This upright plate carries the guides and ball screw of a robot's lifting column. Heights are from the floor, x from its centre line. It stands on a foot at 154, between welded side plates 300 mm apart, which aren't quite true and have 9 mm holes every 115 mm from 215 to 905.

Two 23 mm rails lie in front at x = ±80, with M6 screws every 60 mm from 185 to 905. Each of four carriages can pull 3.6 kN. Behind, screw bearings take M8 at x = ±35, heights 202.5, 221.5 and 892. A 64 mm wide nut arm reaches through between 242 and 852, with a 20 mm buffer above. Below 184, a 65 mm belt drive runs 1.5 mm behind. M12 x 1 limit switches sit at x = -124, heights 260 and 830. Grease nipples stop at x = ±109, heights 645 and 755. A brake bolts onto the top edge at 930, with M6 at x = ±28. Build 150 a year.

The rails are only as straight as the face under them, so this plate must stay out of the welding. I cut it by laser from 19 mm S235, face both sides to 15.6 mm, and grind the rail side and long edges. It is blackened, since paint would spoil the seats.

It is 298 mm wide. That leaves 1 mm at each side for shims, picked to suit the welded side plates. Seven M8 threads in each long edge hold it. They are 18 mm deep, with 3.8 mm of steel to each face.

The nut arm runs in a slot 70 mm wide from 231 to 872, which leaves 3 mm at each side and holds the upper buffer. A 90 mm notch at the foot, up to 186, gives more room round the belt drive.

Three 5 mm pins beside the right rail set its line, and the left rail is aligned to it. Four 22 mm holes let a grease gun reach the nipples from behind.

CAD program (FreeCAD, mm):

```python
"""Mast plate, drawn lying flat: y is the height from the floor, and z runs from the back to the rail side."""

import math
import FreeCAD as App
import Part
from FreeCAD import Vector

DECK_Z = 135
STROKE, LIMIT_TRIP, OVERRUN = 550, 2, 6  # past each end of the stroke, first the limit switch trips and then the buffer is met
BUFFER_H, BUFFER_GIVE, SOLE_T = 20, 10, 19.05  # the nut arm stays clear of the slot's ends while a buffer gives so much
RAIL_X = 80
RAIL_Z0 = 155
RAIL_L = 780
RAIL_PITCH = 60
BLOCK_ZS = (215, 325)
CARRIAGE_MID = sum(BLOCK_ZS) / 2
RAIL_ZS = [RAIL_Z0 + RAIL_L / 2 + RAIL_PITCH * k for k in range(-6, 7)]
RAIL_W, RAIL_PIN, NIPPLE_X, GREASE_LIFT = 23, 5, 29, 430  # the right rail lies on three pins; with the lift at that height, a grease gun reaches the carriages from the rear
MAST_W = 300
MAST_T = 15.6
MAST_Z1 = 930
SHIM_T = 1
MAST_PLATE_W = MAST_W - 2 * SHIM_T
MAST_Z0 = DECK_Z + SOLE_T
CHEEK_BOLT_ZS = range(215, MAST_Z1, 115)  # the ground mast plate is bolted between the cheeks, once they are welded
FIXED_Z, FLOAT_Z, SUPPORT_HOLE_X, FIXED_HOLE_Z = 212, 892, 35, 9.5
BRAKE_PLATE_X = 28
NUT_Z = 296
BRACKET_W = 64
BRACKET_H = 48
BELT_WAY_W = 90
BELT_WAY_Z = 186
LIMIT_X, FLAG_W = -124, 16  # the switches sense a steel bolt's head on the carriage plate
LIMIT_ZS = (CARRIAGE_MID - LIMIT_TRIP - FLAG_W / 2, CARRIAGE_MID + STROKE + LIMIT_TRIP + FLAG_W / 2)
PITCH = {3: 0.5, 4: 0.7, 5: 0.8, 6: 1, 8: 1.25, 10: 1.5, 12: 1.75}


def square(half, other=None):
    return [(x, y) for x in (-half, half) for y in (-(other or half), other or half)]


def broken(profile):
    """A corner (r, z, c) becomes a chamfer of c."""
    points = []
    for k, (r, z, *c) in enumerate(profile):
        for other in (profile[k - 1], profile[(k + 1) % len(profile)]) if c else ():
            share = c[0] / math.dist((r, z), other[:2])
            points.append((r + (other[0] - r) * share, z + (other[1] - z) * share))
        points += [] if c else [(r, z)]
    return points


def outline(points):
    corners = [Vector(x, y, 0) for x, y in broken(points)]
    return Part.Face(Part.makePolygon(corners + corners[:1]))


def rounded(w, h, r, at, t):
    box = Part.makeBox(w, h, t, Vector(at[0] - w / 2, at[1] - h / 2, 0))
    return box.makeFillet(r, [e for e in box.Edges if e.BoundBox.ZLength > t / 2])


def drill(points, d, depth):
    return [Part.makeCylinder(d / 2, depth, Vector(x, y, 0)) for x, y in points]


def tap_blind(places, d, depth):
    core, floor = (d - PITCH[d]) / 2, depth + 3 * PITCH[d]
    tools = []
    for start, inward in places:
        thread = Part.makeCylinder(d / 2, depth, start, inward)
        drilled = Part.makeCylinder(core, floor, start, inward)
        tip = Part.makeCone(core, 0, core * 0.6, start + inward * floor, inward)
        tools.append(thread.multiFuse([drilled, tip]).removeSplitter())
    return tools


SLOT_Z0 = NUT_Z - BRACKET_H - OVERRUN - BUFFER_GIVE - 1
SLOT_Z1 = NUT_Z + STROKE + OVERRUN + BUFFER_H
SUPPORT_BOLTS = [(x, FIXED_Z + z) for x, z in square(SUPPORT_HOLE_X, FIXED_HOLE_Z)] + [(x, FLOAT_Z) for x in (-SUPPORT_HOLE_X, SUPPORT_HOLE_X)]
RAIL_PINS = [(RAIL_X + (RAIL_W + RAIL_PIN) / 2, z) for z in RAIL_ZS[::6]]
w = MAST_PLATE_W

half = [(BELT_WAY_W / 2, BELT_WAY_Z, 5), (BELT_WAY_W / 2, MAST_Z0), (w / 2, MAST_Z0, 9), (w / 2, MAST_Z1)]
part = outline(half + [(-x, *rest) for x, *rest in half[::-1]]).extrude(Vector(0, 0, MAST_T))

cuts = [rounded(BRACKET_W + 6, SLOT_Z1 - SLOT_Z0, 5, (0, (SLOT_Z0 + SLOT_Z1) / 2), MAST_T)]
cuts += drill([(side * RAIL_X, z) for side in (-1, 1) for z in RAIL_ZS], 6, MAST_T)
cuts += drill(SUPPORT_BOLTS, 8, MAST_T)
cuts += drill([(LIMIT_X, z) for z in LIMIT_ZS], 12, MAST_T)  # M12 x 1
cuts += drill(RAIL_PINS, RAIL_PIN, MAST_T)
cuts += drill([(side * (RAIL_X + NIPPLE_X + 3), z + GREASE_LIFT) for side in (-1, 1) for z in BLOCK_ZS], 22, MAST_T)
cuts += tap_blind([(Vector(side * w / 2, z, MAST_T / 2), Vector(-side, 0, 0)) for side in (-1, 1) for z in CHEEK_BOLT_ZS], 8, 18)
cuts += tap_blind([(Vector(x, MAST_Z1, MAST_T / 2), Vector(0, -1, 0)) for x in (-BRAKE_PLATE_X, BRAKE_PLATE_X)], 6, 13)

result = part.cut(cuts).removeSplitter()
Part.show(result)
```
